- Turns on a robot's upright axis and carries its upper arm on a level one. 3,000 a year, indoors, IP40.
- Datum: upright axis; x forward, y left, z above the robot's foot.
- Below: reducer output, 110 across, top at z 224, twelve M4 on 102. A cable tube's collar, 49.7 across and 2.8 high, sits on it. A seal lip, 155 across, runs at z 222.
- Upper arm's hub: y ±35, radius 55, axis at z 330, swinging -105° to +130°.
- Left: reducer face at y 35.5, eight M4 and two 4 mm pins on 77, centring ring 70; motor housing 84 across from y 42.
- Right: bearing stub at y -42, spigot 49, flange 67, four M4 on 59.
- Stop bars, 20 x 14 x 60, struck faces at x -47, z 274 (tipped 4.5° back) and x 41, z 261 (24.5° forward): 56 J.
- Covers from y ±69; harness 8.6 mm right, 5 mm left, both tied here; one earth screw.
- Gauge pins, 4 mm, for setting the axes: one through the left cheek into the upper arm, 60 from its axis, with the arm at -45°; one in the back of the foot at z 226, above the base's at z 210.
- Peak 204 N m.

The column must join a round foot to two cheeks, with wires and a motor inside. That is a hollow fork, so I cast it in A356 in a permanent mould, with sand cores for the gap and the inside. The front and back walls are 6 mm, with 2° of draft; the fork's root is 5 mm, and the cheeks' inner walls are 7 mm as cast.

The cheeks stand 73 mm apart, which leaves 1.5 mm on each side of the 70 mm hub. The left cheek takes the centring ring in a 70 mm bore. The right bore, 49 mm, is first opened from its own side and then finished from the left through that larger bore. Reducer and bearing stub so share one axis.

The stop bars lie in cast seats at the edges of the fork's root. To carry a crash, each bar rests on a ledge 8 mm thick, with an 8 mm rib down to the floor.

Both cheeks are recessed for their covers. Cast posts inside carry the harness ties and an earth screw.

CAD program (FreeCAD, mm):

```python
"""Rotating column."""

import math
import FreeCAD as App
import Part
from FreeCAD import Vector

A2_HEIGHT = 330
A2_TRAVEL = (-105, 130)
DRAFT = 2
COLUMN_FOOT = 222
COLUMN_ROWS = (
    (COLUMN_FOOT - 3, -78, 78, 78, 76, 76, 76, 68),
    (227, -77, 75.5, 77.5, 72, 72, 70, 69),
    (240, -69, 58, 77, 72, 54, 34, 75),
    (254, -61, 43, 78, 80, 38, 14, 76),
    (273, -57, 39.5, 81.5, 100, 30, 7, 74),
    (303, -55.5, 49.5, 86, 115, 30, 6, 70),
    (A2_HEIGHT, -55.5, 55.5, 87.5, 120, 30, 6, 68),
)
COLUMN_ANGLES = (4, 18, 30)
ROW_STEP = 7
PITCH = {2.5: 0.45, 3: 0.5, 4: 0.7, 5: 0.8}
CLEAR = {2.5: 2.9, 3: 3.4, 4: 4.5, 5: 5.5, 8: 9}
STOCK = 1.5  # on a casting's machined faces
LINE_STOCK = 0.8  # on the diameter of an opening that is line-bored from the far side
A2_GEAR_BODY = 85
A1_OUT_D = 110
A1_OUT_PCD = 102
A1_SCREWS = 12
CENTRING_RING_BORE, CENTRING_RING_OUTER = 66, 70
TUBE_COLLAR = 50
TUBE_SEAT = 3
COLUMN_WALL, COLUMN_GAP, COLUMN_FLOOR = 6, 36.5, 233
COLUMN_SEAT, COLUMN_SEAM, COLUMN_EDGE = 42, 69, 74.5
COLUMN_CROTCH = ((-70, 258), (-25, 271), (5, 271), (45, 251))
COLUMN_COVER_RADIUS = 45
COLUMN_COVER_FOOT = ((25, 272), (27, 242), (-45, 242))
COLUMN_TOP_SCREW = (13, A2_HEIGHT + 35.2)
COLUMN_LOW_SCREWS = ((18, 259), (-37, 259))
COLUMN_TIE = (18, 54, 284)
COLUMN_EARTH = (-26, -50, 286)
A2_PCD, A2_HOUSING, A2_HOUSING_SEAT = 77, 84, 3.5
CHEEK_DOWELS_D, CHEEK_DOWELS_START = 4, 22.5
A2_FACE = 35.5
TRUNNION_SPIGOT, TRUNNION_LENGTH, TRUNNION_FLANGE = 49, 7, 67
TRUNNION_PCD, TRUNNION_THREAD = 59, 4
OVERRUN = 0.5
BUFFER_ROOM = 0.5
BUFFER_WIDTH, BUFFER_HEIGHT, BUFFER_LENGTH = 20, 14, 60
A2_STRIKES = ((A2_TRAVEL[0] - OVERRUN, -41, 60, -79), (A2_TRAVEL[1] + OVERRUN, 26.2, 76, 74))
LEDGE_THICK, LEDGE_REACH, LEDGE_RIB_START = 8, 15, 20  # ledge and rib; the ledge inward from the bar's middle; the rib from A1
GAUGE = 4
GAUGE_DEPTH = 4
A1_GAUGE_LEVEL = 226
A2_GAUGE = (60, 135)
FORE, AFT, LEFT, RIGHT, UP, DOWN = (1, 0, 0), (-1, 0, 0), (0, 1, 0), (0, -1, 0), (0, 0, 1), (0, 0, -1)


def section(at, back, front, half, radii, angles):
    """A link's cross-section: tangent arcs for face, knuckle, bevel, corner and crowned side, drafted from y = 0."""
    turns = [math.radians(a) for a in (DRAFT, *angles, 90)]
    runs = [Vector(math.cos(b) - math.cos(a), math.sin(b) - math.sin(a), 0) for a, b in zip(turns, turns[1:])]
    depth, centre = (front - back) / 2, (front + back) / 2
    rest = Vector(-depth, half, 0) - sum((run * r for run, r in zip(runs[1:], radii)), Vector())
    span = runs[0].cross(runs[-1]).z
    radii = (rest.cross(runs[-1]).z / span, *radii, runs[0].cross(rest).z / span)
    quarter = [Vector(depth, 0, 0)]
    for r, a, b in zip(radii, turns, turns[1:]):
        hub = quarter[-1] - Vector(math.cos(a), math.sin(a), 0) * r
        quarter += [hub + Vector(math.cos(t), math.sin(t), 0) * r for t in ((a + b) / 2, b)]
    flank = [(p.x, p.y) for p in quarter[:-2]]
    side = [*flank, (0, half), *((-x, y) for x, y in flank[::-1])]
    points = [Vector(centre + x, y, at) for x, y in side + [(x, -y) for x, y in side[-2::-1]]]
    return Part.Wire([Part.Arc(*points[k:k + 3]).toShape() for k in range(0, len(points) - 1, 2)])


def evened(rows):
    """Rows at even steps, on curves that pass through the given ones, start and end level, and never overshoot."""
    rates = [[(v - u) / (b[0] - a[0]) for u, v in zip(a, b)] for a, b in zip(rows, rows[1:])]
    level = [1] + [0] * (len(rows[0]) - 1)
    slopes = [level, *([2 * p * q / (p + q) if p * q > 0 else 0 for p, q in zip(a, b)] for a, b in zip(rates, rates[1:])), level]
    length = rows[-1][0] - rows[0][0]
    count, out = math.ceil(length / ROW_STEP), []
    for i in range(count + 1):
        at = rows[0][0] + length * i / count
        k = max(n for n in range(len(rows) - 1) if rows[n][0] <= at)
        h = rows[k + 1][0] - rows[k][0]
        t = (at - rows[k][0]) / h
        out.append([(1 + 2 * t) * (1 - t) ** 2 * a + t * (1 - t) ** 2 * h * p + t * t * (3 - 2 * t) * b + t * t * (t - 1) * h * q
                    for a, b, p, q in zip(rows[k], rows[k + 1], slopes[k], slopes[k + 1])])
    return out


def skin(wall=0):
    """The column's outer body, lofted through its rows and closed by a barrel about A2; with wall, the room inside."""
    rows, wires = evened(COLUMN_ROWS), []
    for k, (at, back, front, half, *radii, crown) in enumerate(rows):
        before, after = rows[max(k - 1, 0)], rows[min(k + 1, len(rows) - 1)]
        inset = [wall * math.hypot(1, (after[i] - before[i]) / (after[0] - before[0]) * (0 < k < len(rows) - 1)) for i in (1, 2, 3)]
        radii = [max(r - max(inset), 2) for r in radii]
        wires.append(section(at, back + inset[0], front - inset[1], half - inset[2], radii, (*COLUMN_ANGLES, crown)))
    body = Part.makeLoft(wires, True, False, False, 8)
    hub = Vector((rows[-1][1] + rows[-1][2]) / 2, 0, rows[-1][0])
    half_face = Part.Face(wires[-1]).common(block(x=(hub.x, 400))).Faces[0]
    return body.fuse(half_face.revolve(hub, Vector(0, -1, 0), 180))


def frame(point, way):
    """The placement at a point that faces one way."""
    x, z = Vector(UP if way[0] else FORE), Vector(way)
    return App.Placement(Vector(point), App.Rotation(x, z.cross(x), z, "ZXY"))


def side(y):
    """The plane at y, sketched in x and z."""
    return App.Placement(Vector(0, y, 0), App.Rotation(Vector(1, 0, 0), 90))


def beside(y, points):
    return [(x, y, z) for x, z in points]


def circle(centre, way, pcd, count, start=0):
    """The points of a bolt circle."""
    turns = [math.radians(start + 360 * k / count) for k in range(count)]
    return [frame(centre, way).multVec(Vector(math.cos(t), math.sin(t), 0) * (pcd / 2)) for t in turns]


def about(height, radius, angle):
    """In x and z: a point round an axis at that height."""
    return radius * math.cos(math.radians(angle)), height + radius * math.sin(math.radians(angle))


def rod(point, way, d, length, draft=0):
    """A boss or a core print; it narrows by its draft."""
    if draft:
        return Part.makeCone(d / 2, d / 2 - length * math.tan(math.radians(draft)), length, Vector(point), Vector(way))
    return Part.makeCylinder(d / 2, length, Vector(point), Vector(way))


def block(x=(-400, 400), y=(-400, 400), z=(-400, 400)):
    return Part.makeBox(*(max(r) - min(r) for r in (x, y, z)), Vector(min(x), min(y), min(z)))


def turned(profile):
    """A profile of (radius, z), revolved about z."""
    points = [Vector(r, 0, z) for r, z in profile]
    return Part.Face(Part.makePolygon(points + points[:1])).revolve(Vector(0, 0, 0), Vector(0, 0, 1), 360)


def bend(a, corner, b, r):
    """Three points of the arc that rounds a corner between a and b."""
    u, v = (a - corner).normalize(), (b - corner).normalize()
    half = u.getAngle(v) / 2
    reach = r / math.tan(half)
    middle = (u + v).normalize() * (r / math.sin(half) - r)
    return corner + u * reach, corner + middle, corner + v * reach


def outline(arcs):
    """The face within a ring of arcs, joined by straight lines."""
    edges = []
    for arc, following in zip(arcs, arcs[1:] + arcs[:1]):
        edges += [Part.Arc(*arc).toShape(), Part.LineSegment(arc[2], following[0]).toShape()]
    return Part.Face(Part.Wire(edges))


def patch(place, width, height, corner):
    """A rounded rectangle at a place."""
    x, y = width / 2, height / 2
    points = [Vector(x, y, 0), Vector(-x, y, 0), Vector(-x, -y, 0), Vector(x, -y, 0)]
    arcs = [bend(points[k - 1], points[k], points[(k + 1) % 4], corner) for k in range(4)]
    return outline(arcs).transformed(place.toMatrix())


def trough(line, y0, y1, radii, wall=0):
    """The gap of a fork: all that lies to the left of a line in x and z, with a round root along each stretch."""
    parts = []
    for (a, b), r in zip(zip(line, line[1:]), radii):
        along = Vector(b[0] - a[0], 0, b[1] - a[1]).normalize()
        across = Vector(LEFT)
        plane = App.Placement(Vector(a[0], (y0 + y1) / 2, a[1]), App.Rotation(across, along.cross(across), along, "ZXY"))
        start = plane * App.Placement(Vector(0, 200 - wall, -300), App.Rotation())
        parts.append(patch(start, y1 - y0, 400, r + wall).extrude(along * 600))
    return parts[0].multiFuse(parts[1:]).removeSplitter()


def lugs(points, hub, y0, y1, width=6.8):
    """Screw lugs that run from each point outward into the wall; hub gives the point that they run away from."""
    parts = []
    for point in points:
        start = Vector(*point)
        out = (start - Vector(*hub(point))).normalize()
        end = start + out * 12
        along, across = out * (width / 2), Vector(-out.y, out.x, 0) * (width / 2)
        slot = outline([(end - across, end + along, end + across), (start + across, start - along, start - across)])
        parts.append(slot.transformed(side(y0).toMatrix()).extrude(Vector(0, y1 - y0, 0)))
    return parts


def holes(kind, way, points, d, depth=0, above=0, lead=0):
    """What a machined feature takes away at each of its points."""
    r, top, pitch = d / 2, above + 0.2 * (kind != "back"), PITCH.get(d)
    mouth = [(r + lead + top, top), (r, -lead)] if lead else [(r, top)]
    if kind in ("tap", "ream"):
        core, past = (r - pitch / 2, depth + 3 * pitch) if kind == "tap" else (r - 0.1, depth + 1)
        foot = [(core, -depth), (core, -past), (0, -past - core * math.tan(math.radians(20)))]
    else:
        foot = [(0, -depth - r * math.tan(math.radians(20)) * (kind == "drill"))]
    tool = turned([(0, top), *mouth, (r, -depth), *foot])
    return [tool.transformed(frame(point, way).toMatrix()) for point in points]


def flat(way, face, above):
    """What is milled away above a face."""
    return [face.extrude(Vector(way) * (above + 0.5))]


def trunnion_seat(centre):
    """Spot face and threads for a trunnion in a right cheek. Its bore is line-bored from the left, through the reducer's."""
    opening = TRUNNION_SPIGOT - LINE_STOCK
    return [
        holes("mill", RIGHT, [centre], TRUNNION_FLANGE + 0.6, 0, STOCK),  # trunnion face
        holes("mill", RIGHT, [centre], opening, TRUNNION_LENGTH, lead=0.9),  # trunnion opening
        holes("tap", RIGHT, circle(centre, RIGHT, TRUNNION_PCD, 4, 45), TRUNNION_THREAD, 7.5),  # trunnion threads
        holes("bore", LEFT, [Vector(centre) + Vector(0, TRUNNION_LENGTH, 0)], TRUNNION_SPIGOT, TRUNNION_LENGTH),  # trunnion bore
    ]


def buffer_seat(place, outward):
    """The cast recess for a bar; it may run out to one side."""
    reach = BUFFER_LENGTH / 2 + BUFFER_ROOM
    start = place * App.Placement(Vector(outward / 2, -reach, BUFFER_HEIGHT / 2), App.Rotation(Vector(1, 0, 0), 90))
    return patch(start, BUFFER_WIDTH + 2 * BUFFER_ROOM + abs(outward), BUFFER_HEIGHT, 2).extrude(Vector(0, 2 * reach, 0))


def leaning(x, z, angle):
    """A place in the plane of x and z, turned about y."""
    return App.Placement(Vector(x, 0, z), App.Rotation(Vector(0, 1, 0), angle))


MASTER_LUG = about(A2_HEIGHT, *A2_GAUGE)
A2_STRIKE_PLACES = [leaning(x, z, lean) for _, x, z, lean in A2_STRIKES]
A2_BUFFER_PLACES = [leaning(0, A2_HEIGHT, strike[0]) * place for strike, place in zip(A2_STRIKES, A2_STRIKE_PLACES)]


def column_cover_outline(y, inset):
    """In the plane at y: round about A2, with a straight back and a hollow front."""
    radius = COLUMN_COVER_RADIUS
    waist, front, back = (Vector(*point) for point in COLUMN_COVER_FOOT)
    knee = waist - Vector(0, A2_HEIGHT, 0)
    angle = math.atan2(knee.y, knee.x) + math.acos(radius / knee.Length)
    tangent = Vector(*about(A2_HEIGHT, radius, math.degrees(angle)))
    top, rear = Vector(0, A2_HEIGHT + radius, 0), Vector(-radius, A2_HEIGHT, 0)
    face = outline([
        (tangent, top, rear),
        bend(rear, back, front, 10),
        bend(back, front, waist, 10),
        bend(front, waist, tangent, 50),
    ])
    return face.makeOffset2D(-inset).transformed(side(y).toMatrix())


def column_outside():
    return skin().fuse(rod((MASTER_LUG[0], COLUMN_GAP - 4, MASTER_LUG[1]), LEFT, 15, 13, DRAFT))


def column_cores():
    inner = COLUMN_SEAT + STOCK
    radii = (4.5, 3, 10)
    gap = trough(COLUMN_CROTCH, -COLUMN_GAP, COLUMN_GAP, radii)
    for place, outward in zip(A2_BUFFER_PLACES, (10, 0)):  # the rear seat runs out through the wall
        gap = gap.fuse(buffer_seat(place, outward))
    gap = gap.common(block(x=(-85, 75), z=(COLUMN_FOOT, 400)))
    gap = gap.cut(rod((0, A2_FACE - 1, A2_HEIGHT), LEFT, A2_GEAR_BODY, 5))

    room = skin(COLUMN_WALL)
    room = room.common(block(y=(4 - COLUMN_SEAM, COLUMN_SEAM - 4), z=(COLUMN_FLOOR, 400)))
    room = room.cut(trough(COLUMN_CROTCH, -inner, inner, radii, 5))
    for hand, place in zip((-1, 1), A2_BUFFER_PLACES):  # ledges under the buffers, each on a rib
        ledge = block((hand * LEDGE_REACH, -hand * 50), (-COLUMN_SEAT, COLUMN_SEAT), (0, BUFFER_HEIGHT + LEDGE_THICK))
        room = room.cut(ledge.transformed(place.toMatrix()))
        room = room.cut(block((hand * LEDGE_RIB_START, hand * 80), (-LEDGE_THICK / 2, LEDGE_THICK / 2)))
    for hand in (1, -1):
        room = room.fuse(column_cover_outline(hand * (COLUMN_SEAM - 6), 4).extrude(Vector(0, hand * 36, 0)))
        room = room.cut(lugs(COLUMN_LOW_SCREWS, lambda p: (0, p[1]), hand * 56, hand * (COLUMN_SEAM + STOCK), 9))
        room = room.cut(rod((COLUMN_TIE[0], hand * COLUMN_SEAT, COLUMN_TIE[2]), (0, hand, 0), 12, COLUMN_TIE[1] - COLUMN_SEAT + STOCK, DRAFT))
    room = room.cut(lugs([COLUMN_TOP_SCREW], lambda p: (0, A2_HEIGHT), -COLUMN_SEAT, -COLUMN_SEAM - STOCK))
    room = room.cut(rod((COLUMN_EARTH[0], -COLUMN_SEAT, COLUMN_EARTH[2]), RIGHT, 11, STOCK - COLUMN_EARTH[1] - COLUMN_SEAT, DRAFT))
    room = room.cut(rod((0, COLUMN_SEAT, A2_HEIGHT), LEFT, A2_HOUSING + 7, A2_HOUSING_SEAT + 0.5, DRAFT))
    room = room.fuse(rod((0, A2_FACE - 1, A2_HEIGHT), LEFT, CENTRING_RING_BORE, 15))
    room = room.fuse(rod((0, -inner - 1, A2_HEIGHT), LEFT, TRUNNION_SPIGOT - 4, inner + 1 - COLUMN_GAP))
    room = room.fuse(rod((0, 0, COLUMN_FLOOR + 1), DOWN, 36, 20))
    room = room.fuse(block((-85, 85), (-85, 85), (COLUMN_FOOT - 20, COLUMN_FOOT - STOCK)))
    return [gap, room]


def column_features():
    left, rim, foot = (0, COLUMN_SEAT, A2_HEIGHT), (0, COLUMN_SEAT + A2_HOUSING_SEAT, A2_HEIGHT), (0, 0, COLUMN_FOOT + 2)
    both = []
    for hand, way in ((1, LEFT), (-1, RIGHT)):
        tie = [(COLUMN_TIE[0], hand * COLUMN_TIE[1], COLUMN_TIE[2])]
        both += [
            flat(way, column_cover_outline(hand * COLUMN_SEAM, -0.3), 13),  # cover recess
            flat(way, column_cover_outline(hand * COLUMN_EDGE, -1.6), 7.5),  # blunt edge of the recess
            holes("tap", way, beside(hand * COLUMN_SEAM, COLUMN_LOW_SCREWS + (COLUMN_TOP_SCREW,) * (hand < 0)), 3, 8),  # cover threads
            holes("mill", way, tie, 14, 0, STOCK),  # tie bar seat
            holes("tap", way, tie, 4, 8.5),  # tie bar thread
        ]
    return [
        flat(DOWN, patch(App.Placement(Vector(0, 0, COLUMN_FOOT), App.Rotation()), 162, 162, 1), STOCK),  # foot
        holes("mill", DOWN, [(0, 0, COLUMN_FOOT)], A1_OUT_D + 0.1, 2, lead=0.5),  # reducer seat
        holes("bore", DOWN, [foot], TUBE_COLLAR, TUBE_SEAT, lead=0.5),  # cable tube seat
        holes("tap", DOWN, circle(foot, DOWN, A1_OUT_PCD, A1_SCREWS), 4, 10.6),  # reducer threads
        *both,
        holes("mill", LEFT, [rim], A2_HOUSING + 0.6, 0, COLUMN_SEAM - rim[1]),  # motor room
        holes("bore", LEFT, [rim], A2_HOUSING, A2_HOUSING_SEAT),  # motor seat
        holes("bore", LEFT, [left], CENTRING_RING_OUTER, 8),  # centring bore
        holes("back", LEFT, [(0, A2_FACE, A2_HEIGHT)], A2_GEAR_BODY + 3, 2),  # reducer pad
        holes("drill", LEFT, circle(left, LEFT, A2_PCD, 8), CLEAR[4], 8),  # reducer screws
        holes("ream", LEFT, circle(left, LEFT, A2_PCD, 2, CHEEK_DOWELS_START), CHEEK_DOWELS_D, 8),  # reducer dowels
        holes("ream", LEFT, beside(COLUMN_GAP + 9, [MASTER_LUG]), GAUGE, 10),  # mastering hole
        holes("mill", RIGHT, [COLUMN_EARTH], 14, 0, STOCK),  # earth seat
        holes("tap", RIGHT, [COLUMN_EARTH], 4, 8.5),  # earth thread
        holes("bore", AFT, [(COLUMN_ROWS[1][1], 0, A1_GAUGE_LEVEL)], GAUGE, GAUGE_DEPTH, 1),  # mastering hole
        *trunnion_seat((0, -COLUMN_SEAT, A2_HEIGHT)),
    ]


part = column_outside()
for core in column_cores():
    part = part.cut(core)
for tools in column_features():
    part = part.cut(tools)

result = part.removeSplitter()
Part.show(result)
```
